Mains equipment sits behind this cover, which closes the rear of a machine's cabinet and carries two cooling fans. Heights count from the floor, and x from the cabinet's middle.

- The opening is bounded by side skins at x = ±688.5 mm, and runs from 82 to 740 mm high.
- The frame has M4 threads at x = ±648.5, at heights of 130, 410 and 690, and at x = ±200 at 690.
- Frame legs fill the space beyond x = ±608.5.
- An equipment plate stands inside, out to x = ±470, and would block a fan's air.
- Fans: 120 mm square, 25 mm deep, 160 g, with M4 threads on a 105 mm square and a 116 mm mouth. The blades start 5.9 mm behind the face that meets the cover.
- No finger may reach the fan blades or the mains.
- It must come off only with a tool.
- Indoor use; 200 a year.

With the frame behind it and only two light fans to carry, the cover can be a flat sheet. It is 1.5 mm DC01, 1375 x 656 mm, laser-cut, with no bends. That leaves 1 mm all round in the opening. Eight 5.5 mm holes for M4 screws take up the welded frame's errors. The lower edge is free between the legs, so it may need checking for rattle.

The fans stand at x = ±530, height 520. There they reach from 470 to 590 mm, and so fit between the equipment plate's edge at 470 and the legs at 608.5.

I cut the grilles straight into the sheet, which saves two bought guards. Each has fifteen slots, 4 mm wide at 7 mm pitch, inside a 112 mm circle. About 5,500 mm² stays open. Eleven slots, 6 mm wide at 10 mm pitch, would leave about 5,800 mm². But a fingertip can enter a 6 mm slot, and ISO 13857 then asks for 10 mm to the blades. They start 7.4 mm from the sheet's outer face, which is 2.6 mm short. For a 4 mm slot, 2 mm is enough.

CAD program (FreeCAD, mm):

```python
"""Cabinet back."""

import math

import FreeCAD as App
import Part
from FreeCAD import Vector

BACK = Vector(0, 1, 0)
SIDES = (-1, 1)


def both(half, middle=0):
    return (middle - half, middle + half)


CLEAR = {3: 3.4, 4: 4.5, 5: 5.5, 6: 6.6, 8: 9}
LOOSE = {3: 3.8, 4: 5.5, 5: 7, 8: 15}  # clearance holes in panels that meet a weldment
HALF = 690
SKIRT_Z = 82
SEAM_Z = 740
SHEET = 1.5
GAP = 1
IN_X = HALF - SHEET
FAN_X = 530
FAN_Z = 520
FAN_SIDE = 120
FAN_SCREW = 52.5
FAN_SLOT = 4  # wider slots would let a fingertip reach the blades
FAN_PITCH = 7
LEG_WIDTH = 80
LEG_X = IN_X - LEG_WIDTH / 2
REAR_SCREW_ZS = (130, 410, 690)
REAR_SCREW_XS = both(200)


def grid(xs, zs):
    """Every point that the given x and z values make."""
    return [(x, z) for x in xs for z in zs]


def row(count, pitch, middle=0):
    return [middle + (k - (count - 1) / 2) * pitch for k in range(count)]


def slot(x, z, length, width):
    """A level slot through the sheet, with its overall length."""
    r = width / 2
    h = length / 2 - r
    a = Vector(x - h, 0, z - r)
    b = Vector(x + h, 0, z - r)
    c = Vector(x + h, 0, z + r)
    d = Vector(x - h, 0, z + r)
    outline = Part.Wire([
        Part.makeLine(a, b),
        Part.Arc(b, Vector(x + h + r, 0, z), c).toShape(),
        Part.makeLine(c, d),
        Part.Arc(d, Vector(x - h - r, 0, z), a).toShape(),
    ])
    return Part.Face(outline).extrude(-BACK * SHEET)


def holes(points, d):
    """Holes through the sheet, from its back face."""
    return [Part.makeCylinder(d / 2, SHEET, Vector(x, 0, z), -BACK) for x, z in points]


CABINET_SCREWS = grid(both(LEG_X), REAR_SCREW_ZS) + grid(REAR_SCREW_XS, REAR_SCREW_ZS[-1:])
FAN_SCREWS = [p for side in SIDES for p in grid(both(FAN_SCREW, side * FAN_X), both(FAN_SCREW, FAN_Z))]

cover = Part.makeBox(
    2 * (IN_X - GAP), SHEET, SEAM_Z - SKIRT_Z - 2 * GAP,
    Vector(-(IN_X - GAP), -SHEET, SKIRT_Z + GAP),
)
corners = [e for e in cover.Edges if abs(e.BoundBox.YLength - SHEET) < 0.01]
cover = cover.makeFillet(2, corners)

slots = [
    slot(x, FAN_Z + z, 2 * math.sqrt((FAN_SIDE / 2 - 4) ** 2 - z ** 2), FAN_SLOT)
    for x, z in grid(both(FAN_X), row(15, FAN_PITCH))
]
cover = cover.cut(slots + holes(CABINET_SCREWS, LOOSE[4]) + holes(FAN_SCREWS, CLEAR[4]))

result = cover
Part.show(result)
```
